Behind a door handle's polyamide bezel, a sliding latch catches the switch shaft's cross pin and keeps the door shut. This plate closes the bezel and guides the latch.

Heights are from the plate's door side, left and right as seen from the handle:
- Bezel recess: 62.8 mm across, 2 deep.
- Latch: 26 mm wide, 29 long, 1.8 thick, at rest from 16 mm left of centre to 13 right, with an arm up to 14 mm wide on the left (9 mm above the latch's centre line, 4.6 below) and a narrow one on the right. It slides 3.8 mm to the right, on a line rising 13 degrees. A ramp hangs 2.7 mm below it, reaching 10.7 mm right of centre; across the line it runs from 4.6 mm on the lower side to 2 on the upper.
- Return spring: 4.5 mm across; its fixed end is 27.5 mm from centre on that line.
- Coupling: turns above, 34 mm across, underside at 4 mm. Its two stop lugs reach 20 mm from centre, but never come over the spring.
- Cross pin: 16 mm long, passes through the centre as the door moves; doors hang crooked.
- Lock pin: 21.5 mm left of centre, its cone dips through the plate, up to 5.9 mm wide.
- Door screws: 4.2 mm, 25 mm above and below centre.
- Foam gasket: 1.5 mm, to be squeezed to 1.

A pull on the latched door presses the latch on the plate. Make 30,000 a year.

It is a disc 62.6 mm across and 2 mm thick with low walls, moulded in a plain two-part mould. I use the bezel's own material, glass-filled polyamide, so that the two can be welded.

The walls stand 1.8 mm high, as high as the latch is thick and 0.2 mm clear of the coupling. They leave the latch 0.2 mm on each side, and their ends stop it after 3.8 mm. The coupling above keeps it from lifting, so the plate needs no cover over it.

The centre hole is 20 mm across, 2 mm clear of the cross pin all round for a crooked door. To the right it runs on to 14.8 mm, because the ramp travels to 14.5. A 6.8 mm hole lets the lock pin's cone through.

The spring lies in a trench 5 mm wide, cut through the plate. It pushes on a 1.5 mm end wall that stands 5 mm high, beyond the coupling's edge.

Round each screw a collar stands 1 mm out toward the door. It seats on the sheet, so the screws cannot squeeze the gasket below 1 mm.

The model, in CadQuery:

```python
"""Back plate.

X runs along the latch's line, so the door's level lies 13 degrees clockwise of X,
seen from the handle. z = 0 is the plate's door side.
"""

import math

import cadquery as cq

DRAFT, WALL, PLAY = 0.6, 2, 0.2
BEZEL_R = 33.5
RELEASE_ANGLE = 13
PLUNGER_X = -21.5
CAM_R = 4.2
COUPLING_Z = 4
DOOR_SCREWS = [(0, 25), (0, -25)]
COLLAR = 1
COLLAR_R = 3.2
CROSS_PIN = 16
LATCH_WIDTH = 26
LATCH_BACK = -16
LATCH_FRONT = 13
LATCH_TRAVEL = 3.8
LATCH_RAMP = (8.5, 10.5, -2.7)
LOBE_Y = 4.6
LATCH_SEAT = 27.5
PLATE_R = BEZEL_R - 2.2


def level(z):
    return cq.Workplane("XY", origin=(0, 0, z))


def span(x0, x1, y0, y1, z, height, draft=0):
    """A block standing on z; a draft narrows it upwards."""
    outline = level(z).center((x0 + x1) / 2, (y0 + y1) / 2).rect(x1 - x0, y1 - y0)
    return outline.extrude(height, taper=draft) if draft else outline.extrude(height)


def discs(places, radius, z, height, draft=0):
    """Round posts on z, their places turned from the door's level into the plate's axes; a draft narrows them upwards."""
    outline = level(z).pushPoints(places).circle(radius)
    posts = outline.extrude(height, taper=draft) if draft else outline.extrude(height)
    return posts.rotate((0, 0, 0), (0, 0, 1), -RELEASE_ANGLE)


CAM_Y = -PLUNGER_X * math.sin(math.radians(RELEASE_ANGLE))

# guides the door latch along X
side, end = LATCH_WIDTH / 2 + PLAY, LATCH_FRONT + LATCH_TRAVEL
rib = COUPLING_Z - WALL - PLAY
guides = (
    span(LATCH_BACK - WALL, end + WALL, -side - WALL, side + WALL, WALL, rib)
    .cut(span(LATCH_BACK, end, -side, side, WALL, rib))
    .cut(span(-BEZEL_R, 0, -5, CAM_Y + CAM_R + 0.5, WALL, rib))
    .cut(span(0, BEZEL_R, -4.5, 4.5, WALL, rib))
)

plate = (
    cq.Workplane("XY")
    .circle(PLATE_R)
    .extrude(WALL)
    .union(guides)
    .union(span(end + 1, LATCH_SEAT + 1.6, -4.5, 4.5, WALL, 3))
    # collars seat on the door when the gasket is squeezed by a third
    .union(discs(DOOR_SCREWS, COLLAR_R, -COLLAR, COLLAR))
)

# openings, narrowing upwards by the mould's draft
depth = COLLAR + WALL + 3
plate = (
    plate.cut(level(-COLLAR).circle(CROSS_PIN / 2 + 2).extrude(depth, taper=DRAFT))
    .cut(span(0, LATCH_SEAT + 0.05, -2.5, 2.5, -COLLAR, depth, DRAFT))
    .cut(span(0, LATCH_RAMP[1] + LATCH_TRAVEL + 0.5, -LOBE_Y - 0.4, 0, -COLLAR, depth, DRAFT))
    .cut(discs([(PLUNGER_X, 0)], CAM_R - 0.8, -COLLAR, depth, DRAFT))
    .cut(discs(DOOR_SCREWS, 2.3, -COLLAR, depth, DRAFT))
)

result = plate
```
